A robot's cables pass up through the hollow gear reducer on which it swings. This part keeps the reducer's grease away from them. Heights are from the base's deck, where the reducer stands.

- The reducer's fixed part has an 80 mm bore up to 63 mm, with a recess at the deck 104 mm across and 4 mm deep. The deck's own hole is 96 mm.
- From 63 to 167 mm a sleeve of 80 mm bore turns round the part at up to 1,050 rpm, and must not touch it.
- A shaft seal for 75 mm sits in the turret from 170 to 180 mm and turns with it, ±180° at 30 rpm. Iron begins at 180 mm.
- The lower joint must hold grease too; an O-ring of 2.5 mm cord is available.
- The cable bundle is 23.5 mm across. Plastic bushes 20 mm long, made to suit, will be pressed into both ends.
- 300 a year.

The part stands still while a sleeve and a seal turn round it, so it needs one firm seat at the bottom and a true running surface at the top. I turn it from thick-walled C45 tube.

A 4 mm flange fills the recess and is trapped between reducer and deck, without screws. At 103.96 mm across it has 0.04 mm of play and centres the tube. Above it a 79.92 mm land, with 0.08 mm of play, carries the O-ring in the 80 mm bore. Its groove has a 76 mm root, which leaves 2 mm for the 2.5 mm cord and squeezes it by a fifth.

From 16 mm up the outside is 75 mm. That is the seal's size, and leaves 2.5 mm all round inside the turning sleeve. The tube ends at 179 mm, past the seal's lip and 1 mm short of the iron. Its last 4 mm lead the seal on: they taper at just under 30° to the axis, from 75 mm across at a height of 175 mm to 70.5 mm at the end. A 1 mm chamfer would start at 73 mm across, 2.5 mm too wide for a 75 mm seal, and the lip could fold out of sight as the tube goes up through it. The seal's open side faces down to the grease, so its lip bears below 175 mm, on the full diameter. The bore's chamfer at that end is only 0.5 mm, which leaves a rim of 1.25 mm.

The seal's track can't stay as turned. Soft C45 wears under the lip, and the tool's spiral marks carry grease past it. From 165 mm up to the taper the outside is therefore induction-hardened to at least 45 HRC, then plunge-ground to 75 mm h11 and Ra 0.2 to 0.8 µm. The edge between track and taper is polished free of burrs, since the lip slides over it.

The 67 mm bore leaves a 4 mm wall and ample room for bushes round the bundle. Its ends are chamfered to start them.

The part in FreeCAD (millimetres):

```python
"""Cable tube. Lines the swing reducer's bore"""

import FreeCAD as App
import Part
from FreeCAD import Vector

LEAD_IN = 0.5
SLIP = 0.04
SWING_BORE = 80
BEARINGS = {"6818": (90, 115, 13)}
SHAFT_SEALS = {"Tube seal": (75, 95, 10)}
BASE_DECK = 115
GEAR_CEILING = 270
SLEEVE_TOP = GEAR_CEILING + BEARINGS["6818"][2]
SLEEVE_FLOAT = 1
TUBE_SEAL, TUBE_SEAL_Z = SHAFT_SEALS["Tube seal"], SLEEVE_TOP + 2 * SLEEVE_FLOAT  # DIN 3760
TUBE_TOP = TUBE_SEAL_Z + 9


def turned(profile):
    """Revolves a profile of (radius, level) about the z axis."""
    points = [Vector(radius, 0, level) for radius, level in profile]
    face = Part.Face(Part.makePolygon(points + points[:1]))
    return face.revolve(Vector(0, 0, 0), Vector(0, 0, 1), 360)


def band(inner, outer, start, end):
    return turned([(inner / 2, start), (outer / 2, start), (outer / 2, end), (inner / 2, end)])


CABLE_TUBE_BORE, CABLE_TUBE_LENGTH = 67, TUBE_TOP - BASE_DECK
FLANGE_RADIUS = (104 - SLIP) / 2
SPIGOT_RADIUS = (SWING_BORE - 2 * SLIP) / 2
TUBE_TIP, TUBE_TAPER = 70.5, 4  # the taper that leads the seal on: its diameter at the end, and its length
CABLE_TUBE = [
    (FLANGE_RADIUS - 1, 0), (FLANGE_RADIUS, 1), (FLANGE_RADIUS, 3), (FLANGE_RADIUS - 1, 4),
    (SPIGOT_RADIUS, 4), (SPIGOT_RADIUS, 15), (SPIGOT_RADIUS - 1, 16),
    (TUBE_SEAL[0] / 2, 16),
    # At the top, the taper and a smaller chamfer in the bore
    (TUBE_SEAL[0] / 2, CABLE_TUBE_LENGTH - TUBE_TAPER), (TUBE_TIP / 2, CABLE_TUBE_LENGTH),
    (CABLE_TUBE_BORE / 2 + LEAD_IN, CABLE_TUBE_LENGTH), (CABLE_TUBE_BORE / 2, CABLE_TUBE_LENGTH - LEAD_IN),
    (CABLE_TUBE_BORE / 2, 1), (CABLE_TUBE_BORE / 2 + 1, 0),
]
# The seal's track, from 165 up to the taper, is induction-hardened to at least 45 HRC and plunge-ground to 75 h11, Ra 0.2 to 0.8
TUBE_RING_Z = 10
TUBE_GROOVE = (SWING_BORE - 4, TUBE_RING_Z - 1.7, TUBE_RING_Z + 1.7)

root, low, high = TUBE_GROOVE
tube = turned(CABLE_TUBE).cut(band(root, SWING_BORE + 1, low, high))

result = tube
Part.show(result)
```
